This part closes a small quadcopter's hub from below, holds its radio and keeps the battery in place. Datum: hub axis, z from the ground, nose toward -y; mm.
- Above it lies a 1.6 plate, underside z 32.4, which may be slotted to suit; two openings in it, 9 x 36 at x ±36, let the radio's warm air out. Eight M2.5 screws pass up through part and plate, 54 out along each diagonal and 10.7 to either side; their clamp must not relax.
- Battery 44 x 104 x 30, 300 g, on the plate from y -38 to 66, which is 19 past the plate's tail edge. It slides in from the tail and must not shift or slip out. A 20 wide strap crosses under the plate at y 10 and is threaded blind.
- Radio 42 x 30 x 5 with 4 of fins below, centred at y -20, case underside z 25, screws at x ±24.5; sheds 2.5 W.
- A swaying camera mount, a drum 20 across with its axis at x 0, z 38, ends at y -48.
- A 200 g load, 15 thick, is taped underneath while the aircraft stands.
- Outdoors, up to 45 °C. 2,000 a year.

A shell with ribs, bosses and battery guides in one piece is a moulding job, and 2,000 a year carries the tool. PC-ABS is tough enough for rough landings.

The wall is 1.5 mm and the sole lies at z 19, which leaves 4 mm under the taped load. The front flank is hollow and drawn back to y -43 at its middle, so the camera mount has 4.9 mm to sway there and 4.4 mm at its sides.

Two stops and four rails rise through slots in the plate, which backs them near the battery. A catch stands behind the plate's tail edge, with two keys at its root that reach into slots. It ends 3 mm above the plate and has ramps, so the battery rides over it and drops behind. Two hollowed ribs turn the strap's end from one slot to the other.

At each screw the shell has a 4.2 mm hole for a metal bush 2 mm long, which takes the clamp in place of the plastic. The bush needs a flange, 5 mm across and 0.4 mm thick, to hold the shell up; the screw's 4.5 mm head alone would overlap the hole by only 0.15 mm. Nine slots, 2.4 x 26 mm, let air in under the radio's fins. A load taped over them would shut that air off and overheat the radio, so load and tape must stay behind them, where the sole is flat from y -5 to 40. A line 0.3 mm high, moulded across the sole's underside, shows this limit: its rear edge lies at y -5, 2 mm behind the slots' ends.

The part in build123d (millimetres):

```python
"""Belly."""

import functools
import math
from build123d import *

ARM_ANGLES = (225, 45, 315, 135)  # rotors 1 to 4: front right, rear left, front left, rear right
POST_FOOT = 34
FLOOR_T = 1.6
FLOOR_Z = POST_FOOT - FLOOR_T
DRAFT = 0.6
POST_BOLT = (54, 10.7)
LIMITER_D = 4.2
LIMITER_L = 2
PILOT = 1.75
BOSS_D = 4.4
SHELL = 1.5
WALL_FILLET, ROOT_FILLET = SHELL / 2, 0.5  # inside corners: between walls, and at the roots of ribs and bosses
WELL_D = 5.2
WELL_ANGLE = 25
BELLY_Z = 19
BELLY_RIM = (57.3, 15, 46.7, 0.8)  # an end along and across its arm, the hollow flank's middle, the end's bulge
BELLY_SOLE, BELLY_ROUND = (52, 13, 41.5, 3.5), 7
NOSE_RELIEF = 3.5  # the front flank stands back, so that the gimbal can sway
BELLY_SEAT = FLOOR_Z - LIMITER_L
BATTERY, BATTERY_Y = (44, 104, 30), 14
BAY_HALF, BAY_NOSE, BAY_TAIL = BATTERY[0] / 2 + 0.3, BATTERY_Y - BATTERY[1] / 2 - 0.1, BATTERY_Y + BATTERY[1] / 2 + 0.3
STOP_IN, STOP_T, STOP_TOP = 12, 2.4, POST_FOOT + 4
RAILS, RAIL_T, RAIL_TOP, SLOT_GAP = ((BAY_NOSE - STOP_T, -30), (29, 39)), 1.8, POST_FOOT + 7, 0.15
CATCH_HALF, CATCH_T, CATCH_RISE, CATCH_RAMP, CATCH_KEY = 8, 2, 3, 4.5, (36, 42)
STRAP_Y = 10
STRAP_T = 1.2
STRAP_SLOT = (24, 2.6)
GUIDE_PITCH, GUIDE_T, GUIDE_DIP = 12, 1.5, 8.5  # two hollow ribs turn the strap's end from slot to slot
RADIO_Y = -20
RADIO_FINS = 4
RADIO_EAR = 24.5
RADIO_Z = BELLY_Z + SHELL + 0.5 + RADIO_FINS
GRILLE, GRILLE_PITCH, GRILLE_SLOTS = (2.4, 26), 4, 9
LOAD_LINE, LOAD_LINE_Y, LOAD_LINE_H = (76, 1), -5.5, 0.3  # a load taped under the sole stays behind this line, clear of the grille


def polar(radius, angle):
    return radius * math.cos(math.radians(angle)), radius * math.sin(math.radians(angle))


def turned(point, angle):
    """A point of an arm's own frame in the aircraft's."""
    c, s = polar(1, angle)
    return (point[0] * c - point[1] * s, point[0] * s + point[1] * c, *point[2:])


def pair(point):
    return [(point[0], side * point[1], *point[2:]) for side in (1, -1)]


def at_arms(point):
    return [turned(p, angle) for angle in ARM_ANGLES for p in pair(point)]


def slope(angle):
    return math.tan(math.radians(angle))


def drafted(sketch, start, end, angle=DRAFT, plane=Plane.XY):
    """The sketch, laid at one level and drawn to another, narrowing by the draft."""
    way = plane.z_dir * math.copysign(1, end - start)
    with BuildPart() as prism:
        extrude(plane.offset(start) * sketch, amount=abs(end - start), dir=way)
        if angle:
            flanks = [f for f in prism.faces() if abs(f.normal_at().dot(way)) < 0.5]
            draft(flanks, Plane(plane.offset(start).origin, z_dir=way), angle)
    return prism.part


def pins(points, d, start, end, angle=DRAFT, plane=Plane.XY):
    """Round bosses or core pins, d across at their start."""
    tip = d / 2 - abs(end - start) * slope(angle)
    with BuildPart() as row:
        with Locations(*[plane.location * Pos(*p[:2]) for p in points]):
            add(lathe([(0, start), (d / 2, start), (tip, end), (0, end)]))
    return row.part


def polygon(points, radius=0):
    with BuildSketch() as figure:
        with BuildLine():
            Polyline(*points, close=True)
        make_face()
        if radius:
            fillet(figure.vertices(), radius)
    return figure.sketch


def oblong(width, height, radius=0, at=(0, 0)):
    with BuildSketch() as figure:
        with Locations(at):
            RectangleRounded(width, height, radius) if radius else Rectangle(width, height)
    return figure.sketch


def stadium(length, width, at=(0, 0), angle=0):
    with BuildSketch() as figure:
        with Locations(at):
            SlotOverall(length, width, rotation=angle)
    return figure.sketch


def across(profile, half, plane=Plane.XZ):
    """A side profile, drawn out to both sides."""
    with BuildPart() as prism:
        extrude(plane * profile, amount=half, both=True)
    return prism.part


def lathe(points):
    """A profile of (radius, z), revolved about z."""
    with BuildPart() as solid:
        revolve(Plane.XZ * polygon(points), Axis.Z)
    return solid.part


def creases(solid, edges, least=20):
    """Those of the edges along which the solid's faces turn by more than the least angle."""
    faces = [(face, set(face.edges())) for face in solid.faces()]
    normals = lambda edge: [face.normal_at(edge @ 0.5) for face, rim in faces if edge in rim]
    return [edge for edge in edges if len(both := normals(edge)) == 2 and both[0].get_angle(both[1]) > least]


def hub_plan(along, half, waist, bulge, inset=0, radius=0, relief=0):
    """Four ends, one to each arm, with hollow flanks between them; the front one is deeper by the relief."""
    end = (along - inset, half - 0.55 * inset)
    with BuildSketch() as plan:
        with BuildLine():
            for angle in ARM_ANGLES:
                left, right = (turned(p, angle) for p in pair(end))
                ThreePointArc(left, polar(end[0] + bulge, angle), right) if bulge else Line(left, right)
                middle = waist - inset - (relief if angle == ARM_ANGLES[0] else 0)
                ThreePointArc(turned(end, angle), polar(middle, angle + 45), turned((end[0], -end[1]), angle + 90))
        make_face()
        if radius:
            fillet(plan.vertices(), radius)
    return plan.sketch


def corner_slots(width, reach, start, end, angle=DRAFT):
    """A slot from each frame screw out through the shell's corner."""
    with BuildPart() as slots:
        for arm_angle in ARM_ANGLES:
            for side, screw_at in zip((1, -1), pair(POST_BOLT)):
                way = arm_angle + side * WELL_ANGLE
                middle = tuple(a + b for a, b in zip(turned(screw_at, arm_angle), polar(reach / 2, way)))
                add(drafted(stadium(width + reach, width, middle, way), start, end, angle))
    return slots.part


@functools.cache
def belly_body(wall=0):
    """The belly as a solid; with wall, the room inside it."""
    def level(z):
        mix = lambda low, high: low + (high - low) * (z - BELLY_Z) / (FLOOR_Z - BELLY_Z)
        return Plane.XY.offset(z) * hub_plan(*map(mix, BELLY_SOLE, BELLY_RIM), 1.06 * wall, BELLY_ROUND - wall, NOSE_RELIEF)

    with BuildPart() as body:
        loft([level(BELLY_Z + wall), level(FLOOR_Z + bool(wall))], ruled=True)
        fillet(body.faces().sort_by(Axis.Z)[0].edges(), 2.2 - wall)
    return body.part


def belly_notches(width, top):
    """The screws' notches, open to the outside at each corner."""
    return corner_slots(width, 6, BELLY_Z - 1, top)


def both_sides(x, y):
    """Two boxes, (width, length, middle), from limits on the aircraft's left."""
    return [(x[1] - x[0], y[1] - y[0], (side * sum(x) / 2, sum(y) / 2)) for side in (1, -1)]


STOPS = both_sides((STOP_IN, BAY_HALF + RAIL_T), (BAY_NOSE - STOP_T, BAY_NOSE))
SIDE_RAILS = [box for y in RAILS for box in both_sides((BAY_HALF, BAY_HALF + RAIL_T), y)]
CATCH_KEYS = both_sides((CATCH_HALF - RAIL_T, CATCH_HALF), CATCH_KEY)
STRAP_X = BATTERY[0] / 2 + STRAP_T
RADIO_SCREWS = [(side * RADIO_EAR, RADIO_Y) for side in (1, -1)]


def tail_catch():
    """A ribbed tongue with a lip behind the pack; the pack rides up the ribs' ramps, and is lifted to come out."""
    root, lip, top = BELLY_SOLE[2] - 2, BAY_TAIL + CATCH_T, POST_FOOT + CATCH_RISE
    end = lip + CATCH_RAMP
    side = polygon([(root, BELLY_Z + 1), (root + 3, BELLY_Z + 1), (end, FLOOR_Z - 2.5), (end, FLOOR_Z), (end - 0.3, POST_FOOT - 0.3), (lip - 0.5, top),
                    (BAY_TAIL + 0.1, top), (BAY_TAIL, FLOOR_Z), (root, FLOOR_Z)])
    with BuildPart() as catch:
        for width, length, place in both_sides((CATCH_HALF - RAIL_T, CATCH_HALF), (root - 1, end + 1)):
            for level in (BELLY_Z, top + 1):
                add(drafted(oblong(width, length, at=place), FLOOR_Z, level))
        add(drafted(oblong(2 * CATCH_HALF - 1, lip - root, at=(0, (root + lip) / 2)), FLOOR_Z, FLOOR_Z - SHELL))
        add(drafted(oblong(2 * CATCH_HALF - 1, CATCH_T + 1, at=(0, lip - (CATCH_T + 1) / 2)), FLOOR_Z, top + 1))
        add(across(side, CATCH_HALF + 1, Plane.YZ), mode=Mode.INTERSECT)
        under_tongue = catch.edges().filter_by(Axis.Y).filter_by_position(Axis.Z, FLOOR_Z - SHELL - 0.1, FLOOR_Z - SHELL + 0.1)
        lip_foot = catch.edges().filter_by(Axis.X).filter_by_position(Axis.Y, BAY_TAIL - 0.05, BAY_TAIL + 0.05)
        fillet(under_tongue + lip_foot, WALL_FILLET)
    return catch.part


def strap_guide(y):
    reach = STRAP_X + STRAP_SLOT[1] / 2
    with BuildPart() as guide:
        add(drafted(oblong(2 * reach + 5, GUIDE_T, at=(0, y)), BELLY_Z + 1, FLOOR_Z - 0.2))
        with BuildSketch(Plane.XZ.offset(-y)):
            with Locations((0, FLOOR_Z + 1)):
                Ellipse(reach, GUIDE_DIP + 1)
        extrude(amount=GUIDE_T, both=True, mode=Mode.SUBTRACT)
    return guide.part


def bay_ribs(boxes, top):
    """Ribs from the belly's sole, sized to pass the floor plate's slots."""
    grown = 2 * (POST_FOOT - BELLY_Z - 1) * slope(DRAFT) - SLOT_GAP
    with BuildPart() as ribs:
        for width, length, place in boxes:
            add(drafted(oblong(width + grown, length + grown, 0.6, place), BELLY_Z + 1, top))
    return ribs.part


@functools.cache
def bay_corners():
    """Each stop and the rail beside it, blended into each other and into the sole."""
    with BuildPart() as corners:
        add(bay_ribs(STOPS, STOP_TOP))
        add(bay_ribs(SIDE_RAILS[:2], RAIL_TOP))
        fillet(corners.edges().filter_by(lambda e: abs((e % 0).Z) > 0.9 and abs((e @ 0).Y - BAY_NOSE) < 0.3 and abs(abs((e @ 0).X) - BAY_HALF) < 0.3), ROOT_FILLET)
        add(drafted(oblong(100, 100), BELLY_Z, BELLY_Z + SHELL, 0))
        fillet(corners.edges(Select.NEW), ROOT_FILLET)
    return corners.part


def belly_room():
    """The room inside the belly, round its notches, ribs and bosses; its edges are rounded"""
    above = FLOOR_Z + 2
    ties = [(width, 3 * length, (x, y + length)) for width, length, (x, y) in CATCH_KEYS]  # the catch's keys run on into the tail's wall
    features = [(belly_notches(WELL_D + 3, above), WALL_FILLET), (bay_ribs(SIDE_RAILS[2:] + ties, above), ROOT_FILLET),
                *[(strap_guide(STRAP_Y + side * GUIDE_PITCH / 2), ROOT_FILLET) for side in (1, -1)],
                (pins(RADIO_SCREWS, BOSS_D + 0.1, BELLY_Z + 1, RADIO_Z + 1), ROOT_FILLET)]
    with BuildPart() as room:
        add(belly_body(SHELL))
        for feature, radius in features:
            add(feature, mode=Mode.SUBTRACT)
            fillet(creases(room.part, room.edges(Select.NEW).filter_by_position(Axis.Z, BELLY_Z, FLOOR_Z)), radius)
        add(bay_corners(), mode=Mode.SUBTRACT)
    return room.part


with BuildPart() as belly:
    add(belly_body())
    add(tail_catch())
    add(belly_room(), mode=Mode.SUBTRACT)
    add(belly_notches(WELL_D + 0.2, BELLY_SEAT), mode=Mode.SUBTRACT)
    add(pins(at_arms(POST_BOLT), LIMITER_D, BELLY_SEAT - 1, FLOOR_Z + 1, 0), mode=Mode.SUBTRACT)
    # Stops, rails and the catch's keys rise through the floor plate
    for ribs in (bay_corners(), bay_ribs(SIDE_RAILS[2:], RAIL_TOP), bay_ribs(CATCH_KEYS, POST_FOOT - 0.2)):
        add(split(ribs, Plane.XY.offset(FLOOR_Z), mode=Mode.PRIVATE))
    # Holes for the radio's screws, and the grille under its fins
    add(pins(RADIO_SCREWS, PILOT, RADIO_Z + 2, BELLY_Z + 1.3, 0), mode=Mode.SUBTRACT)
    with BuildSketch(Plane.XY.offset(BELLY_Z)):
        with Locations((0, RADIO_Y)):
            with GridLocations(GRILLE_PITCH, 0, GRILLE_SLOTS, 1):
                SlotOverall(GRILLE[1], GRILLE[0], rotation=90)
    extrude(amount=SHELL, mode=Mode.SUBTRACT)
    # Raised line that shows how far forward a load may lie; it starts inside the sole
    add(drafted(oblong(*LOAD_LINE, at=(0, LOAD_LINE_Y)), BELLY_Z + 0.5, BELLY_Z - LOAD_LINE_H))

result = belly.part
```
